This support holds one end of a lead screw that positions part of a rehabilitation platform. It takes a 12 × 28 × 8 mm ball bearing whose inward face lies 134 mm from mid travel; the screw pushes the bearing outward with up to 1265 N, and a 12 mm shaft end runs on through the support. The mounting surface is 25 mm below the screw's axis, with M5 threads 21 mm either side of it and 144 mm from mid travel, for screws 50 mm long that need 7 mm of thread. A moving plate passes 27 mm above the axis, and guide blocks pass 28.5 mm to the side of it. The nut may run up against the support at the end of its travel. Annual quantity: 240.

Thrust always points outward, so the bearing seat opens inward and a shoulder behind it takes the force. No retaining ring or cover is needed. The seat is 27.99 mm in diameter and 8 mm deep, a light press fit with a 0.5 mm lead-in. Behind it a 22 mm bore clears the shaft and the bearing's inner ring. The shoulder has π/4 × (28² − 22²) = 236 mm², so 1265 N gives only 5.4 MPa.

The body is a plain block, 20 mm long, 54 mm wide and 46 mm high, milled from 6061. It ends 21 mm above the axis, 6 mm under the moving plate, and its sides clear the guide blocks by 1.5 mm. Two long screws pass down beside the bearing, with 4 mm of metal between hole and seat, and their 5 mm heads sit in 3 mm counterbores, which leaves them 2 mm proud and 4 mm under the moving plate. The flat inward face is also the nut's end stop.

CAD program (CadQuery, mm):

```python
"""Screw pillow."""

import cadquery as cq

CLEARANCE = {2.9: 3.2, 3: 3.4, 4: 4.5, 4.2: 4.5, 4.8: 5.5, 5: 5.5, 6: 6.6, 8: 9, 10: 11}
CAP_HEAD = {3: 5.5, 4: 7, 5: 8.5, 6: 10, 8: 13, 10: 16}
LEAD_IN = 0.5
RING_PRESS = 0.01

STROKE = 220
LEAD_BEARING = (12, 28, 8)
NUT_L = 48
SCREW_BED_TOP = -25
PILLOW_X, PILLOW_T, PILLOW_W, PILLOW_TOP, PILLOW_SCREW_Y = (STROKE + NUT_L) / 2, 20, 54, 21, 21
PILLOW_SCREW_D = 5


def pillow(start):
    return (
        cq.Workplane("XY", origin=(start, 0, SCREW_BED_TOP))
        .box(PILLOW_T, PILLOW_W, PILLOW_TOP - SCREW_BED_TOP, centered=(False, True, False))
        .faces(">Z")
        .workplane(origin=(start + PILLOW_T / 2, 0, PILLOW_TOP))
        .pushPoints([(0, -PILLOW_SCREW_Y), (0, PILLOW_SCREW_Y)])
        .cboreHole(CLEARANCE[PILLOW_SCREW_D], CAP_HEAD[PILLOW_SCREW_D] + 1, 3)
    )


def make_screw_pillow():
    return (
        pillow(PILLOW_X)
        .faces("<X")
        .workplane(origin=(PILLOW_X, 0, 0))
        .cboreHole(22, LEAD_BEARING[1] - RING_PRESS, LEAD_BEARING[2])
        .faces("<X")
        .edges("%CIRCLE")
        .chamfer(LEAD_IN)
    )


result = make_screw_pillow()
```
